A stack of steel ballast stands in a folded stainless pocket under a barn robot, and two upright M12 rods clamp it. I need the anchor for a rod's lower end.

- Datum: the underside of the pocket's floor, which is 4 mm stainless sheet with a 13.5 mm hole for each rod.
- The rod goes in from above, after the ballast is stacked. Nobody can hold a spanner underneath by then.
- Pull: 3 kN per rod, when a 2 g jolt throws the stack upward.
- Room: nothing may hang more than 16 mm below the datum, rod end included.
- The place is hosed and sees silage acid.

We build 100 robots a year with two anchors each, so 200.

The rod has to find a fixed thread from above, so the anchor is a small tapped block welded under the hole. I cut it by laser from 12 mm stainless 304 plate, the same metal as the pocket, and drill and tap it M12 in a jig.

Twelve millimetres gives one diameter of thread, more than a standard M12 nut's 10.8. It leaves 4 of the 16 mm of room, and the rod can end flush with the underside. At 3 kN the thread is lightly loaded.

The block is 30 square. That overlaps the 13.5 hole by 8 mm on every side and leaves 9 mm of metal beside the thread, so the weld at the edge stays away from it. The corners have a 4 mm radius, and the block is tumbled to take off the laser's burr.

CAD program (build123d, mm):

```python
"""Tie block. z = 0 is its underside; its top, at z = 12, lies against the underside of the pocket's floor."""

from build123d import *

TIE_BLOCK = 30
TIE_BLOCK_T = 12


def circles(d, places):
    with BuildSketch(mode=Mode.PRIVATE) as holes:
        with Locations(*places):
            Circle(d / 2)
    return holes.sketch


w = TIE_BLOCK
l = TIE_BLOCK
t = TIE_BLOCK_T
r = 4
holes = [(12, [(0, 0)])]

with BuildPart(mode=Mode.PRIVATE) as piece:
    with BuildSketch():
        RectangleRounded(w, l, r)
        for d, places in holes:
            add(circles(d, places), mode=Mode.SUBTRACT)
    extrude(amount=t)

result = piece.part
```
